- Ties the tops of a lifting mast's two hollow side boxes together and holds the lift gearbox, which hangs below it.
- Datum: x from the mast's middle; y rearward from the mast's front face; the plate's underside is level with the boxes' tops.
- Boxes: inner faces at x ±97, walls 4 mm thick, tops running from y −153 to 3. Their own covers, 3 mm thick, begin at x ±102. On each cover stands a guide rod's cap, 58 mm across, centred at x ±132, y −80.
- Gearbox: top face 100 × 93 mm, centred at (0, −74.5), with M8 threads 16 mm deep at x ±35, y −107.5 and −41.5. Screws are M8 × 25.
- The lift screw ends below the plate; its thrust is taken at the mast's foot, not here.
- Loads: 6 kg of gearbox and motor, 10 N m of its torque, and 300 N sideways from a guide rod, which bends the corners with about 50 N m.
- Outdoors. 30 a year.

This plate makes a frame of two separate boxes, so it is sized for stiffness. At 15 mm thick and 148 mm deep its section modulus is 5,550 mm³, and 50 N m makes only 9 MPa. At the cut corner 118 mm is left above the box's inner face, which gives 4,425 mm³ and 11 MPa. A 5 mm plate would reach about 100 MPa there and let the rods' spacing move with the load.

It is 204 mm wide, so it covers both inner box walls and ends exactly where the covers begin. The seams there can be welded from above, except from y −100 to −60: the guide rods' caps stand 1 mm from the plate's edges, and a bead would lift them. These seams reach only the covers, so the plate is also welded to the walls from below, along x ±97. S235 matches the boxes and needs no care in welding.

An M8 × 25 screw has 10 mm left for the gearbox thread after 15 mm of plate. The four holes are 9 mm, so the gearbox can settle on the lift screw before it is tightened. There is no hole in the middle, because the lift screw ends below the plate. One front corner is cut off at 35 mm. The outline is laser cut and the holes are drilled in a jig.

CAD program (CadQuery, mm):

```python
"""Top plate."""

import cadquery as cq

CLEAR = {3: 3.4, 4: 4.5, 5: 5.5, 6: 6.6, 8: 9, 10: 11, 12: 13.5, 16: 17.5}
TOP_T, TOP_W, TOP_Y, TOP_CLIP = 15, 204, (-158, -10), 35
GEARBOX_Y = (-121, -28)
GEARBOX_HOLES = (70, 66)

(front, back), x = TOP_Y, TOP_W / 2
plate = (
    cq.Workplane("XY")
    .polyline([(-x, front), (x - TOP_CLIP, front), (x, front + TOP_CLIP), (x, back), (-x, back)])
    .close()
    .extrude(TOP_T)
    .edges("|Z")
    .fillet(4)
    .faces(">Z")
    .workplane(origin=(0, sum(GEARBOX_Y) / 2, TOP_T))
    .rarray(*GEARBOX_HOLES, 2, 2)
    .hole(CLEAR[8])
)

result = plate
```
